A crank moves a yoke up and down between two vertical rods, and each rod runs in one of these bushes. That makes 600 a year. The rods are hardened and ground to 11.94 mm. They travel 24 mm, 72 times a minute, for 12,000 hours, in dry helium without oil.

The yoke is driven with up to 260 N, as much as 12 mm to the side of the rods' axis. The bushes' middles are 108 mm apart.

Each seat is a 20 mm bore in aluminium, with 14.1 mm between its shoulder and a circlip. The bush goes in from the circlip's side. In the lower seat its inner end must also close the room of a rod seal, 17.5 mm across. At the upper seat, the rod enters from the circlip's side when the cap is fitted.

Each bush makes 24 mm strokes for 12,000 hours: 0.048 m × 1.2/s × 43.2 million s = 2,500 km without oil. I chose polyimide filled with 15% molybdenum disulphide, which stays slippery in dry gas. The grade with 15% graphite runs without oil on hardened steel in air. But graphite needs moisture to stay slippery, and dry helium has none, so that grade can't be relied on for that distance.

The load is small. The offset drive force tips the yoke, and the bushes hold it with at most 260 × 12 / 108 = 29 N each. Over 12 x 14 mm that is 0.17 MPa.

The bush is 14 mm long and fills its seat up to the circlip. Its outside is 20.05 mm, a press fit. Pressing closes the bore by about as much, so I turn it to 12.05 mm. It ends at 12.00 mm, with 0.06 mm of clearance on the rod. Both diameters are cut in one chucking, to keep them concentric.

A 0.5 mm chamfer outside leads the bush into its seat, and still leaves a 19 mm face to close the seal's room. Another in the bore, at the opposite end, leads in the upper rod.

The part in build123d (millimetres):

```python
"""Guide bush, of polyimide filled with 15% molybdenum disulphide for dry helium."""

from build123d import *

PRESS = 0.025
BUSH_D = 20
BUSH_L = 14
ROD_D = 12


def disc(d, z0, z1, mode=Mode.ADD):
    with Locations((0, 0, (z0 + z1) / 2)):
        Cylinder(d / 2, abs(z1 - z0), mode=mode)


def bore(d, z0, z1, at=((0, 0),)):
    with Locations(*at):
        disc(d, z0, z1, Mode.SUBTRACT)


def bevel(part, size, *rims):
    """Chamfers the round edges given as (diameter, z)."""
    chamfer([e for e in part.edges().filter_by(GeomType.CIRCLE) for d, z in rims
             if abs(e.radius - d / 2) + (e.arc_center - Vector(0, 0, z)).length < 0.001], size)


with BuildPart() as p:
    disc(BUSH_D + 2 * PRESS, 0, BUSH_L)
    bore(ROD_D + 2 * PRESS, 0, BUSH_L)  # closes to the rod's nominal size as the bush is pressed in
    bevel(p, 0.5, (BUSH_D + 2 * PRESS, BUSH_L), (ROD_D + 2 * PRESS, 0))

result = p.part
```
